Design the block that holds the upper end of a force tester's lifting screw in its column; 100 a year. Measure from the screw's axis and down from the column's top.
The seat is 33.5 mm behind the axis, between walls 67 mm apart. It has a rib 19 mm wide, 1.5 mm high down to 26 mm and 3 mm high below that. M5 screws come through it at x = ±17, 6.5 and 19.5 mm down; rails end at 27 mm. A 608 bearing (22 x 7 mm) sits on the screw from 4 to 11 mm down, with a 12 mm clip above it, and must float lengthwise. The front cover's inner face is 17.5 mm ahead, sloping back from x = ±21.9 to ±31 at 12.5 ahead, and its sides end at 9.5 ahead; its M4 screws are at x = ±17, 6 mm down. Two 8 mm buffers, 12 mm long, of polyurethane with 95 Shore A, go at x = ±26.5, 9 mm behind the axis, and stand 7 mm out, where the carriage meets them 3 mm after its limit sensor trips. As the carriage meets them, the ball nut's flange, 40 mm wide and 30 mm front to back, and its screw heads reach up to 19 mm down, and the guide blocks on the rails up to 28.5 mm; the drive may then push the buffers with 1.7 kN.

The bearing only steadies the screw, so the end stop is the real load: 1.7 kN upward through the buffers. Four M5 screws at about 5 kN each give 20 x 0.15 = 3 kN of friction on the seat.

The block is milled from 6061, 66 mm wide and 26 mm high, so it stops on the rib's step with its top flush with the column. A groove 19.05 mm wide keys it to the rib and centres it.

From above come a 28 mm recess for fitting the clip, then a 22 mm bore 8 mm deep. The 7 mm bearing has 1 mm to float there over an 18 mm shoulder.

From below, a pocket 42 mm wide and 9.5 mm deep, open at the front, lets the nut's flange and screw heads run in with 2.5 mm to spare as the carriage meets the buffers. Without it the stroke would lose at least 7 mm. Its corners are R7 for a stout cutter. The 8 mm buffers press into 7.5 mm holes, and the front corners are cut back inside the cover.

At 1.7 kN each buffer carries 850 N on 50 mm², or 17 N/mm², and gives by about 30%: 2 mm of its free 7 mm. That leaves only some 0.5 mm over the screw heads, and as much between the guide blocks and the block's underside. Press a buffer, seated in a hole 5 mm deep, with 850 N before the first batch; if it gives more than 2 mm, make the block's holes 4 mm deep instead of 5. The buffers then stand 8 mm out instead of the 7 asked for, which must be agreed first; the carriage meets them 1 mm sooner, still 2 mm after its limit sensor trips.

The model, in build123d:

```python
"""Upper block. Origin: the screw's axis at the block's underside, 26 mm below the column's top; z points up, and the front is at -y."""

import math
from build123d import *

UP = (0, 0, 1)
DOWN = (0, 0, -1)
RIGHT = (1, 0, 0)
FRONT = (0, -1, 0)
BACK = (0, 1, 0)
ON_FLOOR, HANGING = (Align.CENTER, Align.CENTER, Align.MIN), (Align.CENTER, Align.CENTER, Align.MAX)


def pair(a, b):
    return [(-a, b), (a, b)]


def four(a, b, middle=0):
    return pair(a, middle - b) + pair(a, middle + b)


PITCH = {2.5: 0.45, 3: 0.5, 4: 0.7, 5: 0.8, 6: 1, 10: 1, 12: 1}  # M10 and M12 are fine threads
THREAD_DEPTH = {2.5: 5, 3: 8, 4: 11.5, 5: 13, 6: 12}  # blind holes
SHORT_M4 = 7.5
CHIP_ROOM = 3  # pitches drilled past the thread
DRILL_POINT = 140
EDGE, LEAD_IN = 0.5, 0.3
SEAT_Y = 33.5
KEY_W = 19
KEY_H = 1.5  # the rib is milled down to this under the block, which stops on the step, flush with the column's end
COVER_Y = -20
COVER_T = 2.5
COVER_SCREW_X = 17
COVER_SCREW_HIGH = 6
END_H, END_W, KEY_PLAY = 26, 66, 0.05  # the block's height and width, and the groove's play on the rib
END_NOSE = [(21, COVER_Y + COVER_T), (29, -13), (END_W / 2, -4)]  # clears the inside of the cover
END_SCREWS = four(17, 6.5, END_H / 2)
BUFFER_HOLE = 7.5
BUFFER_SEAT = 5
BUFFERS = pair(26.5, 9)
FLOAT_BEARING = (8, 12.5, 22, 7)
FLOAT_SHOULDER = 18
CLIP_ROOM_D = 28
CLIP_ROOM_H = 4
FLOAT_DEPTH = 12
NUT_ROOM_W, NUT_ROOM_D, NUT_ROOM_Y, NUT_ROOM_H, NUT_ROOM_R = 42, 44, 17, 9.5, 7  # the flange runs into the upper block


def on_y(y, pattern):
    return [(x, y, z) for x, z in pattern]


def on_z(z, pattern):
    return [(x, y, z) for x, y in pattern]


def facing(way, points, origin=(0, 0, 0)):
    """A place at each point whose z axis points that way."""
    return [Plane(Vector(p) + Vector(origin), x_dir=BACK if way[0] else RIGHT, z_dir=way).location for p in points]


def mirrored(half):
    return [*half, *((-x, y) for x, y in reversed(half))]


def tap_drill(d):
    return round(d - PITCH[d], 2)


def drilled(d, depth):
    """A blind hole with the drill's point."""
    Cylinder(d / 2, depth, align=HANGING, mode=Mode.SUBTRACT)
    with Locations((0, 0, -depth)):
        Cone(0, d / 2, d / 2 / math.tan(math.radians(DRILL_POINT / 2)), align=HANGING, mode=Mode.SUBTRACT)


def bored(d, depth, lead_in=0):
    Cylinder(d / 2, depth, align=HANGING, mode=Mode.SUBTRACT)
    if lead_in:
        Cone(d / 2, d / 2 + lead_in, lead_in, align=HANGING, mode=Mode.SUBTRACT)


def tapped(d, depth=None, room=CHIP_ROOM):
    depth = depth or THREAD_DEPTH[d]
    drilled(tap_drill(d), depth + room * PITCH[d])
    bored(d, depth, LEAD_IN)


def end_outline():
    with BuildSketch() as outline:
        Polygon(*mirrored([*END_NOSE, (END_W / 2, SEAT_Y)]), align=None)
    return outline.sketch


def end_block():
    """The block without its bores and pocket: a groove keys it to the rib, and its lower end stops on the rib's step."""
    with BuildPart() as block:
        extrude(end_outline(), END_H, dir=UP)
        with Locations((0, SEAT_Y, 0)):
            Box(KEY_W + KEY_PLAY, 2 * (KEY_H + EDGE), END_H, align=ON_FLOOR, mode=Mode.SUBTRACT)
        chamfer([e for e in block.edges().filter_by(Axis.Z).group_by(Axis.Y)[-1] if abs(e.center().X) < KEY_W], LEAD_IN)
        with Locations(facing(BACK, on_y(SEAT_Y, END_SCREWS))):
            tapped(5)
    return block.part


with BuildPart() as block:
    add(end_block())
    with BuildSketch():
        with Locations((0, NUT_ROOM_Y)):
            RectangleRounded(NUT_ROOM_W, NUT_ROOM_D, NUT_ROOM_R, align=(Align.CENTER, Align.MAX))
    extrude(amount=NUT_ROOM_H, mode=Mode.SUBTRACT)
    with Locations((0, 0, END_H)):
        bored(FLOAT_SHOULDER, END_H)
        bored(CLIP_ROOM_D, CLIP_ROOM_H)
    with Locations((0, 0, END_H - CLIP_ROOM_H)):
        bored(FLOAT_BEARING[2], FLOAT_DEPTH - CLIP_ROOM_H, EDGE)  # 22 H7, the outer ring floats
    with Locations(facing(FRONT, on_y(COVER_Y + COVER_T, pair(COVER_SCREW_X, END_H - COVER_SCREW_HIGH)))):
        tapped(4, SHORT_M4)
    with Locations(facing(DOWN, on_z(0, BUFFERS))):
        bored(BUFFER_HOLE, BUFFER_SEAT, LEAD_IN)

result = block.part
```
